The last pinion in a throttle servo carries the train's highest tooth load: 1.5 N m at stall, with shocks from the truck's linkage. It turns freely on a hardened 3 mm pin (m6), in grease.

Heights are from the thrust washer it rests on. The output wheel has 31 teeth, module 0.8, 20 degrees, shifted in by 0.35 modules; its axis is 16.8 mm away and its teeth lie from z = 0.1 to 5.6. The wheel that drives your pinion is a separate piece, 3.1 mm thick at its teeth but dished from above to 2.3 mm inside a diameter of 18 mm, and must sit on it from z = 7.0 to 9.3, unable to slip. Its hole will be cut to suit you. A fixed bush face lies at z = 10.4. Make it for 10,000 servos a year, one in each.

A 16.8 mm centre at module 0.8 gives 42 teeth, so 11 are left for the pinion. Shifted out by 0.35 modules they match the wheel and nearly escape undercut. The tips are trimmed to 10.8 mm, which leaves a land of 0.38 mm; a sharper tip could harden through and chip.

The tooth force is 1.5 / 0.0044 = 341 N, about 230 MPa at the root over 5.5 mm. That calls for case-hardened 16MnCr5: turned, hobbed, hardened, then ground.

The upper 3.2 mm of the same teeth is cut down to the pitch circle, 8.8 mm. The driving wheel presses on there; the teeth carry the torque and the full teeth below form its stop. The end stands 0.9 mm proud of the wheel's dished middle and 0.1 mm proud of its rim, so the pinion takes any thrust.

At 10.15 mm long it has 0.25 mm of float. The bore is ground to 3.035 mm because pressing the wheel on closes it slightly.

CAD program (FreeCAD, mm):

```python
"""Third pinion, drawn upside down: z = 0 is its upper end, where the wheel is pressed on; the end that rests on the thrust washer is at z = 10.15."""

import math
import FreeCAD as App
import Part
from FreeCAD import Vector

module, count, backlash = 0.8, 11, 0.035
PRESSURE_ANGLE, SHIFT = 20, 0.35  # pinions are shifted out, wheels in
TOPPING = 0.1  # modules taken off the hardened pinions' tips, which leaves this one's 0.48 modules wide
GEAR_BORE = 3.035
EDGE = 0.3
THIRD_Z = 47.9
THIRD_PINION_Z = 40.95
TRAIN_TOP_Z = 51.1
# length of the full teeth, length of the cut-down teeth that the wheel is pressed on
full, stub = THIRD_Z - THIRD_PINION_Z, TRAIN_TOP_Z - THIRD_Z

pitch = module * count / 2
base = pitch * math.cos(math.radians(PRESSURE_ANGLE))
tip = pitch + module * (1 + SHIFT - TOPPING)
root = pitch + module * (SHIFT - 1.25)
edge = min(module / 2, EDGE)  # chamfer on the ends of the teeth


def polar(radius, angle):
    return Vector(radius * math.cos(angle), radius * math.sin(angle), 0)


def tan(degrees):
    return math.tan(math.radians(degrees))


def half(radius):
    """Half the angle of a tooth at that radius."""
    involute = lambda a: math.tan(a) - a
    thickness = module * (math.pi / 2 + 2 * SHIFT * tan(PRESSURE_ANGLE)) - backlash
    return thickness / (2 * pitch) + involute(math.radians(PRESSURE_ANGLE)) - involute(math.acos(min(base / radius, 1)))


def teeth():
    """Face with involute teeth; the first tooth points along +x."""
    step, foot = 2 * math.pi / count, root + module / 4
    middle = (base + tip) / 2

    def flank(r, side, k):
        return polar(r, k * step + side * half(r))

    edges = []
    for k in range(count):
        edges += [
            Part.LineSegment(flank(foot, -1, k), flank(base, -1, k)).toShape(),
            Part.Arc(flank(base, -1, k), flank(middle, -1, k), flank(tip, -1, k)).toShape(),
            Part.Arc(flank(tip, -1, k), polar(tip, k * step), flank(tip, 1, k)).toShape(),
            Part.Arc(flank(tip, 1, k), flank(middle, 1, k), flank(base, 1, k)).toShape(),
            Part.LineSegment(flank(base, 1, k), flank(foot, 1, k)).toShape(),
            Part.Arc(flank(foot, 1, k), polar(root, (k + 0.5) * step), flank(foot, -1, k + 1)).toShape(),
        ]
    return Part.Face(Part.Wire(edges))


def ring(points):
    """Solid of revolution from (radius, z) points; its seam is at -x, in a gap between teeth."""
    corners = [Vector(-r, 0, z) for r, z in points]
    profile = Part.Face(Part.makePolygon(corners + corners[:1]))
    return profile.revolve(Vector(0, 0, 0), Vector(0, 0, 1), 360)


length = stub + full
part = teeth().extrude(Vector(0, 0, length))
part = part.cut(ring([(tip - edge, length), (tip + 1, length), (tip + 1, length - edge - 1)]))
part = part.cut(ring([(pitch - EDGE / 2, 0), (tip + 1, 0), (tip + 1, stub), (pitch, stub), (pitch, EDGE)]))
part = part.cut(Part.makeCylinder(GEAR_BORE / 2, length))
bore_edges = [e for e in part.Edges if isinstance(e.Curve, Part.Circle) and abs(e.Curve.Radius - GEAR_BORE / 2) < 1e-4]
part = part.makeChamfer(EDGE, bore_edges)

result = part
Part.show(result)
```
